One vertical shaft in a robot vacuum carries the drive down to the wheels and up to the brushes, and is also the pivot of the swivelling wheel carrier, which must not tilt by much more than a degree. Upward from the shaft's lower end, in mm, it meets a pinion from 0 to 4.8 (bore 1.95), the carrier's bore from 5.1 to 13.8, a gearbox bearing from 13.8 to 15.7, a worm wheel from 16.8 to 20.8 (bore 2.95), an upper bearing from 21.1 to 24.4 and a belt gear from 24.8 to 31.5 (bore 1.95); the three plain plastic bores are 3.1 and greased. It turns at 217 rpm, sees 20 mN m when the motor stalls and a side push of 1.3 N at the floor, 14.2 below its end; 200,000 a year.

Three running bores and three pressed parts on 31.5 mm call for steps that place everything without measuring. Cold heading from 3 mm wire makes them quickly and without chips at this volume, and C10C forms readily.

The journals keep the wire's 3 mm, which leaves 0.1 mm of play in the bores and keeps the carrier upright. The ends are reduced to 2 mm, so the pinion and the belt gear stop on shoulders at 4.8 and 24.8. A collar, 4.5 mm across and 1 mm thick, is the stop for the worm wheel. Its underside, 0.1 mm above the lower bearing, carries the shaft's weight.

Strength is ample. The side push bends the shaft at the lower bearing with at most 1.3 x 28 = 36 N mm, or 14 MPa. Stall torque puts 16 x 20 / (π x 2³) = 13 MPa of shear in a 2 mm end. The seats are knurled to carry torque into plastic, and both ends are chamfered for pressing.

CAD program (build123d, mm):

```python
"""Main shaft."""

import functools
from build123d import *

PINION_Z = 14.2
PINION_H = 4.8
WHEEL_FACE = 4.0
SHAFT_D, WAIST_D = 2.0, 3.0  # the shaft's ends and its middle
SHAFT_COLLAR_D, SHAFT_COLLAR = 4.5, 1.0
MOTOR_Z = 33.0
WHEEL_Z = MOTOR_Z - WHEEL_FACE / 2
GEAR_Z = 39.0
GEAR_H = 6.7


def half_section(points, at=(0, 0)):
    """A sketch to revolve about the upright through at, from corners (r, z) or (r, z, fillet)."""
    with BuildSketch(Plane((*at, 0), x_dir=(1, 0, 0), z_dir=(0, -1, 0))) as sketch:
        Polygon(*[p[:2] for p in points], align=None)
        for p in points:
            if len(p) == 3:
                fillet(sketch.vertices().sort_by_distance((*p[:2], 0))[0], p[2])
    return sketch.sketch


def shaft_outline(start, steps):
    """Corners (r, z) of a shaft with chamfered ends, from start through steps (diameter, where it ends)."""
    r, end = SHAFT_D / 2, steps[-1][1]
    shoulders = [(d / 2, z) for (lower, z), (upper, _) in zip(steps, steps[1:]) for d in (lower, upper)]
    return [(0, start), (r - 0.2, start), (r, start + 0.3), *shoulders, (r, end - 0.3), (r - 0.2, end), (0, end)]


MAIN_SHAFT = shaft_outline(PINION_Z, [(SHAFT_D, PINION_Z + PINION_H), (WAIST_D, WHEEL_Z - SHAFT_COLLAR), (SHAFT_COLLAR_D, WHEEL_Z), (WAIST_D, GEAR_Z), (SHAFT_D, GEAR_Z + GEAR_H)])


@functools.cache
def make_main_shaft():
    """With z = 0 on the floor, 14.2 below the shaft's lower end. Knurled under the pinion, the worm wheel and the belt gear; drawn smooth"""
    with BuildPart() as shaft:
        revolve(half_section(MAIN_SHAFT), Axis.Z)
    return shaft.part


result = make_main_shaft()
```
